In a cup sealer, a small carriage raises the cup as its tray is pulled out. This part joins the carriage to its two rollers.

Measured from the machine's centre plane, the carriage block is 56 mm to each side and has an 8.1 mm cross bore. Each roller has an 8.1 mm bore and is 14.5 mm long, with a 9 mm tread at its outer end. The treads run in tracks whose mouths are 81 mm and whose floors are 91 mm from centre. The rollers must turn freely and must not creep inwards out of their tracks.

Cup and carriage together weigh up to 12 N, shared by both rollers. The part gets wet with drinks and cleaning water. It has to pass through the block at assembly. We build 2,000 machines a year with one in each.

The bores call for an 8 mm bar, and the wet surroundings for stainless steel; 303 turns easily.

Strength is no issue. Each roller takes 6 N at 30 mm from the block, so the bending stress is 180 / 50 = 3.6 MPa.

The length is 181 mm, which leaves 0.5 mm to each track floor. The floors then keep the rollers on from outside and centre the axle, so nothing is needed at its ends.

Inwards, an E-clip holds each roller. Its groove starts 14.5 mm from the end, is 0.75 mm wide and goes down to 6 mm diameter. With clips instead of shoulders the bar stays straight and slides through the block from one side. Chamfers of 0.5 mm help it in.

The part in FreeCAD (millimetres):

```python
"""Lift axle, drawn along Z from one end; the machine's centre plane is at Z = 90.5."""

import FreeCAD as App
import Part
from FreeCAD import Vector

ROD_D = 8
AXLE_HALF = 90.5
WHEEL_L = 14.5
CLIP_GROOVE_D, CLIP_GROOVE_W = 6, 0.75  # DIN 6799 size 6


def bar(d, length, edge=0.5):
    rod = Part.makeCylinder(d / 2, length)
    rims = [e for e in rod.Edges if isinstance(e.Curve, Part.Circle)]
    return rod.makeChamfer(edge, rims)


def clip_groove(z):
    outer = Part.makeCylinder(12 / 2, CLIP_GROOVE_W, Vector(0, 0, z))
    inner = Part.makeCylinder(CLIP_GROOVE_D / 2, CLIP_GROOVE_W, Vector(0, 0, z))
    return outer.cut(inner)


result = (
    bar(ROD_D, 2 * AXLE_HALF)
    .cut(clip_groove(WHEEL_L))
    .cut(clip_groove(2 * AXLE_HALF - WHEEL_L - CLIP_GROOVE_W))
)
Part.show(result)
```
